This plate holds down the four arms of a small quadcopter and carries its electronics. Datum: aircraft centre, x right, y forward.

- Arms lie underneath at 40.1° to the x axis. M3 screws rise through them 12 and 39 mm from the centre, into press nuts that need 4.2 mm holes. The arms are 12 mm wide at 46 mm out, where support may end.
- Board stack: four countersunk M3 screws, heads 6.72 mm, on a 30.5 mm square about the centre. The heads lie against the arms' side and must be flush.
- Transmitter: M3 on the same square about y -66.
- Posts, 6 mm, M3 from below: (±13, -38.5) and (±10, -93).
- A 4 mm thick aerial lies across the plate at y -101.2.

Each arm lifts 25 N, 166 mm out. The electronics need air from below, insulation, and no screening of radio. We build 2,000 a year.

Insulation and free passage for radio rule out metal and carbon laminate, so this is phenolic laminate, routed from 3 mm sheet.

A lifting arm pivots on the plate's edge at 46 mm and pushes up with 25 + 25 × 120 / 34 = 113 N, 7 mm beyond the outer screw. About 10.7 mm of width remains beside the nut hole, so the stress is 113 × 7 / (10.7 × 3² / 6) = 49 MPa, which the laminate bears. The four lobes therefore follow the arms out to 46 mm and stop there.

The stack screws' countersinks are 1.8 mm deep, so 1.2 mm of sheet stays under each head. Aft, the plate narrows between its screw ears and ends at y -105, just behind the aerial. Hexagonal windows, one under the boards and four under the transmitter, let air through. The other M3 holes are 3.2 mm.

CAD program (build123d, mm):

```python
"""Middle plate. Clamps the arm roots from above and runs aft as the floor of the tail."""

import math
from build123d import *

MOTOR_X, MOTOR_Y = 127, 107
ARM_ANGLE = math.degrees(math.atan2(MOTOR_Y, MOTOR_X))
PLATE_T = 3
M3_HOLE = 3.2
M3_SINK = 6.72
SIDES = (-1, 1)
POST_X, TAIL_POST_X = 13, 10
REAR_POST_Y = -38.5
TAIL_POST_Y = -93
TAIL_POSTS = [(s * TAIL_POST_X, TAIL_POST_Y) for s in SIDES]
SHORT_POSTS = [(s * POST_X, REAR_POST_Y) for s in SIDES] + TAIL_POSTS
CORNERS = [(-1, 1), (1, 1), (1, -1), (-1, -1)]  # front left, front right, rear right, rear left
ARM_W = 10
ARM_OUTER, ARM_INNER = 39, 12  # screws along the arm
WAIST, CROTCH = (22, 4), (20, 28.5)  # corners of the clamp plates beside and between the arms
LOBE = 46  # the clamp plates end here along the arm
NUT_SEAT = 4.2  # hole for an M3 press nut
WINDOW_R, WINDOW_X, WINDOW_STEP, WINDOW_CORNER = 4.5, 6, 9, 0.8  # hexagonal windows
MIDDLE_END = -105
STACK_PITCH = 30.5
STACK = [(i * STACK_PITCH / 2, j * STACK_PITCH / 2) for i, j in CORNERS]
VTX_Y = -66
VTX_HOLES = [(x, y + VTX_Y) for x, y in STACK]
DECK_WINDOWS = [(0, 0)] + [(i * WINDOW_X, VTX_Y + j * WINDOW_STEP) for i, j in CORNERS]  # air for the boards


def on_arm(along, across, corner=(1, 1)):
    """A place on an arm in the frame's x, y; across counts toward the body's nose or tail."""
    c, s = math.cos(math.radians(ARM_ANGLE)), math.sin(math.radians(ARM_ANGLE))
    return corner[0] * (along * c - across * s), corner[1] * (along * s + across * c)


ARM_SCREWS = [on_arm(u, 0, corner) for corner in CORNERS for u in (ARM_OUTER, ARM_INNER)]
FLARE = [(49, ARM_W / 2), (LOBE, 5.7)]  # the root's straight flare leaves the arm; the clamp plates' corner on it
SWEEP = [(64, -ARM_W / 2), (LOBE, -6.3), (34, -8.2)]  # the root's curved side


def outline(corners):
    """A face from corners (x, y, radius)."""
    with BuildSketch(mode=Mode.PRIVATE) as sketch:
        Polygon(*[c[:2] for c in corners], align=None)
        for x, y, radius in corners:
            if radius:
                fillet(sketch.vertices().sort_by_distance((x, y, 0))[0], radius)
    face = sketch.face()
    return face if face.normal_at().Z > 0 else -face


def both_sides(half):
    return half[::-1] + [(-x, y, r) for x, y, r in half]


def hexagon(radius):
    return outline([(radius * math.sin(k * math.pi / 3), -radius * math.cos(k * math.pi / 3), WINDOW_CORNER) for k in range(6)])


def lobes():
    """Right half of the clamp plates round the arm roots, from the front crotch to the rear one."""
    front = [(*CROTCH, 2), (*on_arm(*FLARE[1]), 3), (*on_arm(*SWEEP[1]), 3), (*on_arm(*SWEEP[2]), 40), (*WAIST, 4)]
    return front + [(x, -y, r) for x, y, r in front[::-1]]


ear, (front, rear) = STACK_PITCH / 2 + 3, (VTX_Y + STACK_PITCH / 2, VTX_Y - STACK_PITCH / 2)
tail = [(17.5, -29, 2), (16.2, -44, 3), (ear, front + 3, 2), (ear, front - 3, 2), (15, front - 7, 3), (15, rear + 7, 3), (ear, rear + 3, 2),
        (ear, rear - 2.5, 2), (14, rear - 6, 3), (14, MIDDLE_END, 3)]
with BuildPart() as plate:
    with BuildSketch():
        add(outline(both_sides(lobes() + tail)))
        with Locations(*DECK_WINDOWS):
            add(hexagon(WINDOW_R), mode=Mode.SUBTRACT)
    extrude(amount=PLATE_T)
    with Locations(*SHORT_POSTS, *VTX_HOLES):
        Hole(M3_HOLE / 2)
    with Locations(*ARM_SCREWS):
        Hole(NUT_SEAT / 2)
    with Locations(Plane.XY.reverse()), Locations(*STACK):  # the stack screws' heads lie flush over the arms
        CounterSinkHole(M3_HOLE / 2, M3_SINK / 2, counter_sink_angle=90)

result = plate.part
```
